The top of a lift cylinder needs a removable part that guides and wipes the rod and ends the stroke. Datum: the neck's top face, with depths counted down from it.

- The rod is 32 mm in diameter and moves 1,250 mm. It takes a guide band 14 wide and 1.5 thick, and a 32 x 40 x 6 wiper.
- The neck is 58 mm outside. Inside it has an M48 x 1.5 thread 32 deep, and from 43 to 67 deep a smooth 42 mm mouth, to be sealed by a 39 x 2 O-ring.
- The piston's flat top, 37.5 mm across, must stop at a depth of 55.
- At the relief valve's setting the piston arrives with 18.9 kN. The space above it is vented and holds no pressure.
- When the mast is down, a plate rests 28 mm above the neck.
- A fitter must be able to unscrew it from above. 600 a year.

Guide, thread and pilot have to share one axis or the rod binds, so the gland is turned from C45 with bore, pilot and thread in one chucking. It is then blackened.

The body reaches 55 mm down, and its foot is the piston's stop. The two faces meet on a ring from 33.8 to 37.5 mm in diameter, about 207 mm², which makes 91 MPa at 18.9 kN. The same force shears 22 mm of thread at about 12 MPa.

The bore is 32.6 mm, so only the band and the wiper touch the rod. The O-ring's groove leaves 1.5 mm for a 2 mm cord, a quarter of squeeze. That is enough where there is no pressure to hold.

The head is 58 mm across, like the neck, and 16 high, which leaves 12 mm under the resting plate. Two 4.5 mm holes in its top take a pin spanner.

CAD program (CadQuery, mm):

```python
"""Gland. Guides and wipes the rod, and stops the piston at the end of the stroke."""

import cadquery as cq

STROKE = 1250
ROD_D = 32
NECK_D = 58
BASE_H = 50
BASE_SPIGOT = 5
GLAND_THREAD_END = -26
NECK_TOP = 1440
GLAND_TOP = 1456
GLAND_THREAD = 48
PISTON_Z = BASE_H + BASE_SPIGOT
PISTON_H = 80
GLAND_FOOT, GLAND_HEAD = PISTON_Z + PISTON_H + STROKE - NECK_TOP, GLAND_TOP - NECK_TOP
GLAND_BAND, GLAND_ORING, GLAND_WIPER = (-22, -8), (-49, -46), (3, 9)
MOUTH_D = 42


def groove(lip, floor, span):
    return [(lip, span[0]), (floor, span[0]), (floor, span[1]), (lip, span[1])]


pilot, thread, head, bore = MOUTH_D / 2 - 0.1, GLAND_THREAD / 2, NECK_D / 2, ROD_D / 2 + 0.3
profile = [
    (bore + 0.6, GLAND_FOOT), (pilot - 0.8, GLAND_FOOT), (pilot, GLAND_FOOT + 2),
    *groove(pilot, 19.5, GLAND_ORING),
    (pilot, GLAND_THREAD_END), (thread - 1.2, GLAND_THREAD_END), (thread, GLAND_THREAD_END + 1.2),
    (thread, -4), (thread - 1.2, -4), (thread - 1.2, 0),
    (head, 0), (head, GLAND_HEAD - 1), (head - 1, GLAND_HEAD), (bore, GLAND_HEAD),
    *groove(bore, 20, GLAND_WIPER)[::-1],
    *groove(bore, 17.5, GLAND_BAND)[::-1],
    (bore, GLAND_FOOT + 0.6),
]

result = (
    cq.Workplane("XZ")
    .polyline(profile)
    .close()
    .revolve(360, (0, 0, 0), (0, 1, 0))
    .faces(">Z")
    .workplane(origin=(0, 0, GLAND_HEAD))
    .polarArray(49 / 2, 0, 360, 2)
    .hole(4.5, 6)
)
```
